Fifty times a year, a pipe crawler needs a flat cover for a sintered nylon lid frame, whose recess is 168 x 195 mm and 3 mm deep around an opening of 155 x 182 mm. Measured from the hull's middle and front wall, with the recess starting 2.5 mm back, it must pass an M12 cable gland at 0, 47 and M3 screws for a sensor frame at 29 either side, 38 back, and 14 either side, 58.5 back. It carries a 0.3 kg instrument anywhere behind the sensor frame, meets water jets and knocks, and warms by up to 30 K with the frame.

The panel has to lie flush, stay flat under 3 N and move with a nylon frame as it warms. I rout it from 3 mm polycarbonate sheet and bond it in. The sheet fills the recess and springs back after a knock.

Over 194 mm and 30 K, polycarbonate and PA12 differ by about 0.2 mm. Aluminium would differ by about 0.45 mm and strain the bond more. A gap of 0.3 mm all round takes the difference and the printed frame's scatter.

With 3 N in the middle of the opening, the sheet sags by about 0.2 mm. At half the thickness it would sag eight times as much.

The gland hole is 12.2 mm and the four screw holes are 3.4 mm, all plain. Threads in the sheet would put stress where polycarbonate cracks most easily. The outline and holes are cut in one setting, so the holes stay true to the edge.

CAD program (OpenSCAD, mm):

```openscad
// Lid panel.

$fn = 96;

SIDES = [-1, 1];
CLEAR_3 = 3.4;
HULL_W = 173;
HULL_L = 200;
HULL_R = 6;
PANEL_INSET = 2.5;
PANEL_T = 3;
PANEL_GAP = 0.3;
TILT_Y = 47;
POSTS = [for (p = [[29, 38], [14, 58.5]], s = SIDES) [s * p[0], p[1]]];
GLAND_THREAD = 12;

eps = 0.01;

// The hull's plan, moved in by inset.
module hull_outline(inset) {
    r = max(HULL_R - inset, 1);
    translate([0, HULL_L / 2])
        offset(r = r)
            square([HULL_W - 2 * (inset + r), HULL_L - 2 * (inset + r)], center = true);
}

module hole(r) {
    translate([0, 0, -eps])
        cylinder(r = r, h = PANEL_T + 2 * eps);
}

module panel() {
    difference() {
        linear_extrude(PANEL_T)
            hull_outline(PANEL_INSET + PANEL_GAP);
        translate([0, TILT_Y, 0])
            hole(GLAND_THREAD / 2 + 0.1);
        for (p = POSTS)
            translate(p)
                hole(CLEAR_3 / 2);
    }
}

panel();
```
